This part joins the two lift rods of a cleanroom prealigner to the fork that carries the wafer.

- Datum: midway between the rods, on their end faces; +y toward the wafer's centre; mm.
- Rods: 10 across, at (±11, 0), with M4 threads 7.5 deep.
- Fork: flat underside 4 above the datum, from y = -19.5 to 20.5. M3 screws come down through it at (±13, -9.5) and (0, 5), reaching 3.7 below its underside.
- A loose wafer pad stands in the fork at (0, -11.5) and needs a floor.
- The fork's front edge, at y = -19.5, is set flush with this part, as a strip covers the joint.
- A fixed cap lies 4 below the datum with the lift down.
- Worst load: 80 N downward at (74, 81.5), if a fork arm catches.
- Yearly need: 300.

Fork and rods meet in a 4 mm space, so the part is a flat plate, 36 x 29 mm. It is laser cut from 304 stainless, which needs no coating in a cleanroom. The edges are then milled, because the front one is the line to which the fork is set.

The rods' screws are countersunk, so that the fork lies flat over them. If an arm catches, the plate tips about the rods' edges, 5 mm from the screws, and sideways from rod to rod. One screw then holds up to 80 x (81.5 / 10 + 74 / 22) = 921 N. Under its head 1.8 mm of steel remain, sheared at 921 / (π x 4.5 x 1.8) = 36 MPa.

The fork's three M3 threads are in the plate. It reaches 9.5 mm behind the rods, which puts its rear edge 19 mm from the two front screws. In the same case these share 80 x 72 / 19 = 303 N. The plate runs on under the loose pad and holds it up.

The model, in CadQuery:

```python
"""Lift plate."""

import cadquery as cq

BOTH = (-1, 1)
CLEAR = {2: 2.4, 2.5: 2.9, 3: 3.4, 4: 4.5, 5: 5.5, 8: 9}
FLAT_HEAD = 2.24  # ISO 10642 head, in screw diameters
AXIS = (-49.5, 45)
LIFT = (AXIS[0], -18)
FORK_FRONT = -82.5
LIFT_PLATE_W, LIFT_PLATE_L, LIFT_PLATE_T, LIFT_PLATE_EDGE = 36, 29, 4, 0.8
FORK_SCREWS = [(-13, -9.5), (13, -9.5), (0, 5)]
RODS = [(s * 11, 0) for s in BOTH]

front = AXIS[1] + FORK_FRONT - LIFT[1]
plate = (
    cq.Workplane("XY", origin=(0, front, 0))
    .box(LIFT_PLATE_W, LIFT_PLATE_L, LIFT_PLATE_T, centered=(True, False, False))
    .edges("|Y and <Z")
    .chamfer(LIFT_PLATE_EDGE)
    .faces(">Z")
    .workplane(origin=(0, 0, LIFT_PLATE_T))
    .pushPoints(RODS)
    .cskHole(CLEAR[4], FLAT_HEAD * 4, 90)
    .faces(">Z")
    .workplane(origin=(0, 0, LIFT_PLATE_T))
    .pushPoints(FORK_SCREWS)
    .hole(3)
)

result = plate
```
